- The left hand of a serving robot, a simple mitten that seems to hold the tray. It can be replaced after a knock.
- Datum: the robot's middle plane, its shoulder line and the floor.
- The forearm ends 318 ahead in an oval from 147 to 257 left and 744 to 840 high.
- The tray's seat runs on to 360 ahead with its underside at 816 and its outer side 197.9 left. Two M4 screws come down through it at 175 left, 332 and 350 ahead.
- Tray: at 840 high the pan reaches 195 left and 400 ahead. Its rim passes above 842.
- When the robot turns, the hand must stay within 550 of the vertical axis.
- Load: up to 213 N backward if it meets a wall; no tray load.
- 120 a year.

Knocks come from the front, so the hand pushes straight back on the forearm: a 3 mm cuff, matched to the oval, butts against its end. The two screws then only hold the hand up. They enter brass inserts in a 12 mm boss under the seat.

The body is a rounded mitten 96 mm wide that ends 436 mm ahead. Its outer corner turns on a radius of about 480, inside the limit. A recess at 816 takes seat and tray. Outside and ahead of it the hand rises to 840, under the tray's rim, and leaves about 4 mm in front of the pan. The recess's outer side lies at 198.4 left, 0.5 mm outside the seat's: flush with it at 197.9, there would be no play for print errors and paint, and the hand could bind.

Hollow, with 4 mm walls and an inner boss, it would need a costly cored mould, which 120 a year don't justify. It is printed in ABS standing on its cuff. The cuff stays open, so the supports come out through it. Filling and paint hide the layers.

CAD program (build123d, mm):

```python
"""Left hand."""

import functools
import math
from build123d import *

DRAFT = 0.035  # the slope of shoulders, flanks and arms away from the parting
SEAM = 0.09  # the forearm's halves stop so far short of their parting, and the hand so far short of the forearm
ARM_X, CUFF_Y = 198, -318
ARM_ROWS = [(0, 1142, 0, 0.5, 0.5, 1, 1, 2), (0, 1138, 0, 28, 14, 18, 18, 2), (0, 1126, 0, 41, 28, 32, 32, 2), (0, 1102, 0, 46, 43, 43, 43, 2), (0, 1060, 0, 47, 48, 47, 47, 2),
            (0, 1000, 0, 47, 46, 46, 46, 2), (0, 925, 0, 46, 41, 43, 43, 2), (-2, 872, 4, 50, 44, 46, 46, 2), (-8, 834, 18, 54, 48, 52, 50, 2),
            (-28, 806, 40, 54, 50, 57, 54, 2.2), (-66, 797, 64, 53, 51, 49, 56, 2.5), (-122, 796, 90, 52, 52, 44, 52, 3), (-200, 797, 90, 52, 55, 43, 52, 3.2),
            (CUFF_Y, 798, 90, 51, 59, 42, 54, 3.2)]
REBATE_Y, REST_Z = (-404, -135), 816  # the tray lies sunk in forearms and hands
HAND_X, HAND_Z, HAND_R, HAND_TOP, HAND_TIP_Y, HAND_NOSE, HAND_EDGE = 194, 814, 48, 840, -436, 70, 6
CUFF_T, HAND_WALL, HAND_BOSS, HAND_INSERT = 3, 4, 12, (4, 8)
HAND_SCREWS = [(175, y) for y in (-332, -350)]  # the hand hangs under the end of the tray's seat, and is changed by these
TRAY_Z = 823
REST_PLAY = 0.5  # between the seat's outer side and the recess, for print errors and paint
HIGH = (Align.CENTER, Align.CENTER, Align.MAX)
AHEAD = (0, -1, 0)


def half_oval(count, fullness):
    """Points across half a unit oval, from 1 to -1. Its fullness at each angle is 2 for a circle, 4 for nearly a square."""
    ways = [(math.cos(math.pi * k / count), math.sin(math.pi * k / count)) for k in range(count + 1)]
    return [(c * r, s * r) for c, s in ways for r in [(abs(c) ** fullness(c) + abs(s) ** fullness(c)) ** (-1 / fullness(c))]]


def arm_oval(row, side, depth=0):
    """Half a section of the arm, so far under its skin: outward and forward of its centre."""
    inward, outward, front, back, n = row[3:]
    reach = (outward if side > 0 else inward) - depth
    return [(side * (SEAM + v * reach), u * ((front if u > 0 else back) - depth - DRAFT * v * (1 - v) * reach)) for u, v in half_oval(16, lambda c: n if c > 0 else 2)]


def arm_section(row, depth):
    """A whole section of the arm as a sketch."""
    with BuildSketch() as section:
        with BuildLine():
            Spline(*arm_oval(row, 1, depth), *arm_oval(row, -1, depth)[-2:0:-1], periodic=True)
        make_face()
    return section.sketch


def bore(d, depth, places):
    """Holes into the part that is being built, from each place against its z."""
    with Locations(*places):
        Cylinder(d / 2, depth, align=HIGH, mode=Mode.SUBTRACT)


def mitten(depth):
    """The left hand without its cuff, so far under its skin."""
    start, r = CUFF_Y - SEAM, HAND_R - depth
    with BuildPart() as body:
        with BuildSketch(Plane((HAND_X, 0, HAND_Z), x_dir=AHEAD, z_dir=(-1, 0, 0))):
            with Locations((-HAND_TIP_Y - HAND_NOSE, 0)):
                Ellipse(HAND_NOSE - depth, r)
            with Locations((-start, 0)):
                Rectangle(start - HAND_TIP_Y - HAND_NOSE, r, align=(Align.MIN, Align.MIN))
                Rectangle(start - HAND_TIP_Y + 1, r + 1, align=(Align.MIN, Align.MIN), mode=Mode.INTERSECT)
        revolve(axis=Axis((HAND_X, 0, HAND_Z), AHEAD))
        split(bisect_by=Plane.XY.offset(HAND_Z), keep=Keep.BOTTOM)
        extrude(body.faces().sort_by(Axis.Z)[-1], amount=HAND_TOP - depth - HAND_Z)
        fillet(body.edges().group_by(Axis.Z)[-1].filter_by(lambda e: e.center().Y < start - 1), HAND_EDGE - depth)
    return body.part


def tray_rebate(grown):
    return Solid.make_box(ARM_X - SEAM + REST_PLAY + grown, -REBATE_Y[0], TRAY_Z, Plane((0, REBATE_Y[0] - grown, REST_Z - grown)))


@functools.cache
def make_left_hand():
    """It is open toward the forearm, and its cuff bears on the forearm's end."""
    cuff, (x, y) = ARM_ROWS[-1], HAND_SCREWS[-1]
    with BuildPart() as hand:
        add(mitten(0))
        with BuildSketch(Plane.XZ.shift_origin((ARM_X, 0, cuff[1])).offset(SEAM - CUFF_Y)):  # cuff
            add(arm_section(cuff, 0.2))
        extrude(amount=CUFF_T)
        add(tray_rebate(0), mode=Mode.SUBTRACT)
        add(mitten(HAND_WALL) - tray_rebate(HAND_WALL), mode=Mode.SUBTRACT)
        with Locations((x, CUFF_Y - SEAM, REST_Z)):  # boss for two inserts
            Box(HAND_BOSS, CUFF_Y - y + HAND_BOSS / 2, HAND_BOSS, align=(Align.CENTER, Align.MAX, Align.MAX))
        bore(HAND_INSERT[0] + 1, HAND_INSERT[1] + 2, [(*p, REST_Z) for p in HAND_SCREWS])
    return hand.part


result = make_left_hand()
```
